An ultrasonic sensor under a spray boom measures the crop's height. It needs a mount that also takes the knock if the boom comes down on a crate or a stem.

The datum is the underside of a 3 mm stainless deck on the boom. The sensor's body is 90 mm wide and 50 mm deep, reaches from 53 to 185 mm down, and its face is 195 mm down. It is fixed by two M6 screws, 60 mm apart and 65 mm down, from its front side. The deck gives 320 mm of width. Nothing may hang lower than 240 mm.

Allow 50 N sideways at the lowest point. It is wetted daily. Make 60 a year, as light as is sensible, since it is lifted with the boom.

A flat frame in front of the sensor can hold it and guard it at once. I cut it by laser from 5 mm 304 and weld its top edge under the deck. It is 158 mm wide and reaches 216 mm down, so its lower bar meets an obstacle 21 mm before the sensor's face does.

The upper 75 mm stays solid and has two 6.6 mm holes, 60 mm apart, for the screws. Below it a window of 118 × 126 mm takes 0.6 kg out of a 1.35 kg plate. That leaves 20 mm side bars and a 15 mm bottom bar.

With 50 N at the lower edge, the side bars bend most at the window's top, 141 mm higher: 7.05 Nm on 167 mm³ is 42 MPa. The guard lies in one plane only, so a stem that comes up behind it can still touch the sensor.

The part in CadQuery (millimetres):

```python
"""Sonar frame, lying flat: y = 0 is its top edge, at the deck's underside, and -y is down.

CARRIER_Z (the middle of the boom's tube, on which the deck lies) and SONAR_Z (the screws) are heights above the frame's lower edge.
"""

import cadquery as cq

SIDES = (-1, 1)
CLEAR = {3: 3.2, 4: 4.5, 5: 5.5, 6: 6.6, 8: 9, 12: 13.5, 14: 15}
PLATE_T = 5
CARRIER_Z = 191
CARRIER_D = 50
FRAME_W = 158
FRAME_H = CARRIER_Z + CARRIER_D / 2
FRAME_BAR = 20
SONAR_Z = CARRIER_Z - 40
SONAR_SCREW = 30

screw_z = SONAR_Z - CARRIER_Z - CARRIER_D / 2
window_y0 = FRAME_BAR * 0.75 - FRAME_H
window_y1 = screw_z - 10

window = (
    cq.Workplane("XY", origin=(0, window_y0, 0))
    .box(FRAME_W - 2 * FRAME_BAR, window_y1 - window_y0, PLATE_T, centered=(True, False, False))
    .edges("|Z")
    .fillet(4)
)
screws = (
    cq.Workplane("XY")
    .pushPoints([(s * SONAR_SCREW, screw_z) for s in SIDES])
    .circle(CLEAR[6] / 2)
    .extrude(PLATE_T)
)
frame = (
    cq.Workplane("XY", origin=(0, -FRAME_H, 0))
    .box(FRAME_W, FRAME_H, PLATE_T, centered=(True, False, False))
    .edges("|Z and <Y")
    .fillet(4)
    .cut(screws)
    .cut(window)
)

result = frame
```
